The bench box of a force-feedback glove needs its cover. The box is 159 x 81 mm outside with 3 mm corner radii; take its front left corner as datum, x to the right, y to the back. Four M3 threads sit in round ears, 8 mm across, at x -3 and 162, y 8 and 73.

Five servos stand in a row inside, centred at x 16, 46, 76, 106 and 136, from y 34 to 79. They draw 54 W together at their rating, and their heat must get out. Their tops are 7 mm under the cover.

A 16 mm panel stop button goes through the cover at (70, 17), in the deep space ahead of the servos, and gets hit with the palm. The box stands in a dry laboratory and is opened for service. We build 20 a year.

A flat sheet suits this job, cut by laser from 5052 aluminium and anodised black. At 0.8 mm and with vents alone it would fail both the blow and the heat, so it is 2 mm thick and carries a fan. No bends are needed, because the box's own walls carry it.

The outline repeats the box, with four ears 8 mm across over the threads and 3.4 mm holes for M3 screws. Fillets of 0.5 mm soften the corners where ears meet the edge.

The button's hole is 16.3 mm. It lies 17 mm from the front edge, so the wall close by takes most of a blow. The sheet must still carry it there. A hard blow of 300 N, 17 mm into the 81 mm span, bends it with 300 x 17 x 64 / 81 = 4030 N mm. Over a strip some 60 mm wide that is 630 MPa in 0.8 mm sheet, which yields at about 190 MPa, so a lid that thin would dent under the button. At 2 mm the stress is 100 MPa, or 140 MPa in the 44 mm that the button's hole leaves of the strip, and the lid holds.

Above each of the first four servos are six 6 mm vents, 24 in all, in rows at y 40, 49 and 67. Together they open about 680 mm² straight over the heat. By themselves they would be far too little, even with six more over the fifth servo. Servos that only hold their rated torque, a third of stall, need a third of the 12 V and make 5 x 0.9 x 4 = 18 W of heat. Moving, they make more, so the whole 54 W is allowed for. With the air inside 30 K over the room, a 30 mm column of it would rise through 30 such vents at about 0.15 m/s and take 4 W along; the box's skin sheds perhaps 6 W more.

So the lid also carries a 12 V fan, 40 x 40 x 20 mm with a finger guard, on top and blowing in. It has a 38 mm hole at (136, 56), over the fifth servo, and four 3.4 mm screw holes in a 32 mm square. It must move 2.3 L/s against the 20 Pa or so that the 24 vents cost; that air carries off 54 W while it warms by 20 K. Its lead goes in through the vent at (112, 49), in a sleeve that keeps it off the cut edge. The controller board's designer is asked for a 12 V socket of 0.1 A for it, fed ahead of the stop button.

The model, in CadQuery:

```python
"""Box lid."""

import cadquery as cq

BOX_W = 159
BOX_L = 81
BOX_R = 3
LID_T = 2  # thinner sheet dents under a blow on the stop button
STATIONS = [16 + 30 * k for k in range(5)]
SERVO_Y = 44
LID_EAR_D, LID_SCREWS = 8, [(x, y) for x in (-3, BOX_W + 3) for y in (8, BOX_L - 8)]
LID_VENTS, VENT_D = [(x + dx, SERVO_Y + dy) for x in STATIONS[:-1] for dx in (-6, 6) for dy in (-4, 5, 23)], 6
FAN_AT, FAN_D = (STATIONS[-1], 56), 38  # a 40 mm fan takes the place of the last servo's vents
FAN_SCREWS = [(FAN_AT[0] + dx, FAN_AT[1] + dy) for dx in (-16, 16) for dy in (-16, 16)]
STOP_AT = (70, 17)
STOP_D = 16

ears = (
    cq.Workplane("XY")
    .pushPoints([(BOX_W / 2, y) for _, y in LID_SCREWS[:2]])
    .slot2D(LID_SCREWS[-1][0] - LID_SCREWS[0][0] + LID_EAR_D, LID_EAR_D)
    .extrude(LID_T)
)


def in_ear_corner(edge):
    """True for the upright edges where an ear meets the side of the lid."""
    c = edge.Center()
    return min(abs(c.x), abs(c.x - BOX_W)) < 0.01 and min(abs(abs(c.y - y) - LID_EAR_D / 2) for _, y in LID_SCREWS) < 0.01


lid = (
    cq.Workplane("XY")
    .box(BOX_W, BOX_L, LID_T, centered=False)
    .edges("|Z")
    .fillet(BOX_R)
    .union(ears)
    .edges("|Z")
    .filter(in_ear_corner)
    .fillet(0.5)
    .faces(">Z")
    .workplane(origin=(0, 0, 0))
    .pushPoints(LID_SCREWS + FAN_SCREWS)
    .hole(2 * 1.7)
    .pushPoints([STOP_AT])
    .hole(STOP_D + 2 * 0.15)
    .pushPoints(LID_VENTS)
    .hole(VENT_D)
    .pushPoints([FAN_AT])
    .hole(FAN_D)
)

result = lid
```
